Between the knuckles of an aluminium door hinge something has to carry the door's weight and guide the axle. This part does both, and closes the gap to the eye.

- Knuckle above: 12 mm bore, 16 mm outside. The part stays fixed in it without glue. At the tightest knuckle there is 11 mm of free bore above the gap.
- Knuckle below: the same diameters, its face 3.3 mm lower. It turns against this part, with 0.2 mm of vertical play.
- Axle: 10 mm steel tube through the middle, turning freely.
- Load: 450 N downwards shared by two or three of these, though one may take it all for a time, and 160 N sideways from the axle.
- Friction must be low, since a weak spring shuts the door. Grease is allowed.
- The rim may be 20 mm across at most.
- Five go into each hinge: 250,000 a year.

Low friction, a press fit and a quarter of a million a year point to an injection moulding in PA6.

The flange is 3 mm thick. Below it a land stands 0.1 mm proud out to 14 mm diameter, which leaves the 0.2 mm of play. The land meets the lower knuckle only between 6 and 7 mm radius, so the weight rubs close to the axis. That ring is 41 mm²: 5.5 MPa when two share the load, 11 MPa if one takes it all.

A 6 mm sleeve rises into the upper knuckle. It is 12.08 mm at its root and tapers half a degree for the mould, so it enters freely and tightens as it goes home. Its 10.2 mm bore gives the axle running play.

The rim is crowned to 17 mm, and the mould parts at its crest. Chamfers lead the sleeve into the knuckle and the axle into the bore.

The model, in FreeCAD:

```python
"""Washer. Thrust washer with a crowned rim; its sleeve is the knuckle's bearing on the tube."""

from math import radians, tan
import FreeCAD as App
import Part
from FreeCAD import Vector

BARREL_D = 16
BORE_D = 12
TUBE_D = 10
WASHER_D, WASHER_H = 17, 3
WASHER_BORE = TUBE_D + 0.2  # running fit
SLEEVE_D, SLEEVE_L, SLEEVE_DRAFT = BORE_D + 0.08, 6, 0.5  # pressed into the knuckle above
LAND_D, LAND_H = 14, 0.1  # carries the door's weight close to the axis
LEAD = 0.3  # lead-in chamfers
BARREL_R = BARREL_D / 2

face, bore, sleeve = WASHER_H / 2, WASHER_BORE / 2, SLEEVE_D / 2
land, end, slope = -face - LAND_H, face + SLEEVE_L, tan(radians(SLEEVE_DRAFT))

outline = Part.makePolygon([
    Vector(BARREL_R, 0, face),
    Vector(sleeve, 0, face),
    Vector(sleeve - (SLEEVE_L - LEAD) * slope, 0, end - LEAD),
    Vector(sleeve - SLEEVE_L * slope - LEAD, 0, end),
    Vector(bore + end * slope, 0, end),
    Vector(bore, 0, 0),
    Vector(bore, 0, land + 2 * LEAD),
    Vector(bore + 2 * LEAD, 0, land),
    Vector(LAND_D / 2, 0, land),
    Vector(BARREL_R, 0, -face),
])
rim = Part.Arc(
    Vector(BARREL_R, 0, -face), Vector(WASHER_D / 2, 0, 0), Vector(BARREL_R, 0, face)
).toShape()
profile = Part.Face(Part.Wire(outline.Edges + [rim]))
washer = profile.revolve(Vector(0, 0, 0), Vector(0, 0, 1), 360)

result = washer
Part.show(result)
```
